- End fitting of a jaw cylinder's piston rod, swinging on a 45 mm pin between two lugs.
- Datum: the lower lug's inner face, on the pin's axis. The upper lug's face is 106 mm above.
- Bushes: two, flanged, 50 mm outside and 40 mm long; the flanges are 2.5 mm thick.
- Rod neck: 50 mm in diameter, to be welded on square to the pin. Its end face is 30 mm from the pin's axis and its centre 35 mm above the datum. A 7 mm bevel for the weld leaves that face 36 mm across.
- Force: 159 kN push, 110 kN pull.
- Beside it: the jaw's hub, its surface 70 mm from the pin's axis; and the edge of the jaw's lower tine, 49 mm from the axis, which stands 10 mm above the datum.
- Yearly need 150. Mud, frost; greased.

The neck joins below the middle of the eye, so the lower bush does most of the work: 159 × 48 / 60 = 127 kN, or 71 MPa on 45 × 40 mm. That is why both bushes are long and the eye fills the gap. At 100 mm, plus two flanges, it leaves 1 mm of play between the lugs.

It is turned from S355 hollow bar, 70 mm outside, because it has to be welded to the rod's neck. The wall is 10 mm. The lower bush takes 88 kN of the pull, so the wall beside it sees 88,000 / (2 × 10 × 40) = 110 MPa. It stays 35 mm clear of the hub and 14 mm clear of the tine's edge.

A flat seat, 56 mm wide, is milled 30 mm from the axis, so the 50 mm neck stands square with 3 mm to spare above and below. Across the eye the flat measures 36 mm, as much as the neck's bevelled end; the weld fills the bevel round it. Only 5 mm of wall is left there, and the weld's heat distorts it. The bush seat is therefore bored after welding. A grease hole enters midway between the bushes.

The part in CadQuery (millimetres):

```python
"""Rod eye. The origin is on the pin's axis at the eye's lower end, 3 mm above the brief's datum; z points up, and the neck joins on the -X side."""

import cadquery as cq

GREASE_D = 8  # DIN 71412 nipple
SEAT_45 = 50
CYLINDER_Z = -131
ROD_D = 50
ROD_EYE_D, ROD_EYE_L, ROD_EYE_Z, ROD_EYE_FLAT = 70, 100, -163, 30

ROD_SEAT_Z, ROD_SEAT_W = CYLINDER_Z - ROD_EYE_Z, ROD_D + 6

part = (
    cq.Workplane("XY")
    .circle(ROD_EYE_D / 2)
    .circle(SEAT_45 / 2)
    .extrude(ROD_EYE_L)
    .faces("|Z")
    .edges()
    .chamfer(0.8)
)

rod_seat = (
    cq.Workplane("XY")
    .box(ROD_EYE_D, ROD_EYE_D, ROD_SEAT_W)
    .translate((-ROD_EYE_FLAT - ROD_EYE_D / 2, 0, ROD_SEAT_Z))
)
part = part.cut(rod_seat)

# The grease hole's thread, at the major diameter, runs through the +Y wall
grease_hole = (
    cq.Workplane("XZ", origin=(0, 0, ROD_EYE_L / 2))
    .circle(GREASE_D / 2)
    .extrude(-ROD_EYE_D)
)
result = part.cut(grease_hole)
```
